- Sits in the inlet of a diffusion pump and catches oil vapour that strays up from the top nozzle, while air passes round it.
- Heights are below the inlet face.
- Barrel, 6061, air cooled: recess 61 mm across and 6.2 mm deep, above a 52 mm neck. Round the recess runs an O-ring seat, 1.9 mm deep and open towards it; the baffle closes that side. Ring: 60 mm inside, 2.5 mm cord.
- Top nozzle, hot: 25 mm across, top at 12 mm, lip at 32 mm. It mustn't touch the baffle, which has to cover the lip.
- Spring: 11 mm outside, stands on the nozzle and pushes up with 14 N at 8.3 mm length.
- Rod: 4 mm, on the axis, ends at 1.6 mm and needs guiding.
- Open area for air: at least 1,300 mm².
- High vacuum, so no trapped air.
- 400 a year.

Stray vapour sticks only to a cold surface, so the cap over the nozzle must lose its heat to the barrel. The baffle is turned from one piece of 6061 and its three windows are milled. Three spokes, 3 × 6 mm, conduct 167 × 54×10⁻⁶ / 0.0185 = 0.49 W/K.

The rim is 61.08 mm across and is shrunk into the recess. The 0.08 mm of grip gives good contact without screws, and a barrel 56 K warmer just lets it in. The rim also forms the inner wall of the O-ring seat and lies 0.2 mm below the face.

The cap is 31 mm wide with a 1 mm wall. It stays 2 mm from the nozzle all round and reaches 2.2 mm below its lip. Round it π/4 × (52² − 31²) = 1,370 mm² stays open.

A 12 mm pocket holds the spring, and a 5 mm hole guides the rod. The rim's lower corner is relieved, and a 1.5 mm hole vents the space behind it.

The model, in CadQuery:

```python
"""Inlet baffle. A cold cap on three spokes. It reaches below the top nozzle's lip, guides the tie rod and backs the spring.
z = 0 is the top of the rim, 0.2 below the inlet face."""

import cadquery as cq

EDGE = 0.5  # chamfer of turned rims
INLET_SEAL = 61
NECK_BORE = 52
COLD_D, COLD_H, COLD_WALL, COLD_ROOF, HUB_D, HUB_H = 31, 34, 1, 3.5, 15, 8  # cold cap of the inlet baffle
RIM_H = 6
RIM_GRIP = 0.08
ROD_GUIDE = 5
VENT_D, VENT_R = 1.5, 28.5  # opens the corner behind the rim
SPOKES, SPOKE_W, WINDOW_CORNER = 3, 3, 3.5
SPRING_D = 11
SPRING_SEAT = SPRING_D + 1
RIM_D = INLET_SEAL + RIM_GRIP
RIM_RELIEF = [(VENT_R, -RIM_H), (RIM_D / 2, EDGE - RIM_H)]
COLD_KNEE = -HUB_H - (COLD_D - HUB_D) / 2
COLD_OUTSIDE = [(COLD_D / 2, -COLD_H), (COLD_D / 2, COLD_KNEE), (HUB_D / 2, -HUB_H), (HUB_D / 2, -RIM_H)]
COLD_INSIDE = [(COLD_D / 2 - COLD_WALL, -COLD_H), (COLD_D / 2 - COLD_WALL, COLD_KNEE - COLD_WALL / 2),
               (SPRING_SEAT / 2, -HUB_H), (SPRING_SEAT / 2, -COLD_ROOF)]


def windows(d, hub, spoke, corner, height):
    """The openings between a baffle's spokes."""
    spokes = (
        cq.Workplane("XY")
        .polarArray(d / 2 + hub / 4, 0, 360, SPOKES)
        .rect(d, spoke)
        .extrude(-height)
    )
    return (
        cq.Workplane("XY")
        .circle(d / 2)
        .circle(hub / 2)
        .extrude(-height)
        .cut(spokes)
        .edges("|Z")
        .fillet(corner)
        .rotate((0, 0, 0), (0, 0, 1), 180)
    )


result = (
    cq.Workplane("XZ")
    .polyline([(0, 0), (0, -COLD_ROOF), *COLD_INSIDE[::-1], *COLD_OUTSIDE, *RIM_RELIEF, (RIM_D / 2, 0)])
    .close()
    .revolve(360, (0, 0, 0), (0, 1, 0))
    .cut(windows(NECK_BORE, HUB_D, SPOKE_W, WINDOW_CORNER, RIM_H))
    .faces(">Z")
    .workplane(origin=(0, 0, 0))
    .hole(ROD_GUIDE)
    .pushPoints([(VENT_R, 0)])
    .hole(VENT_D)
)
```
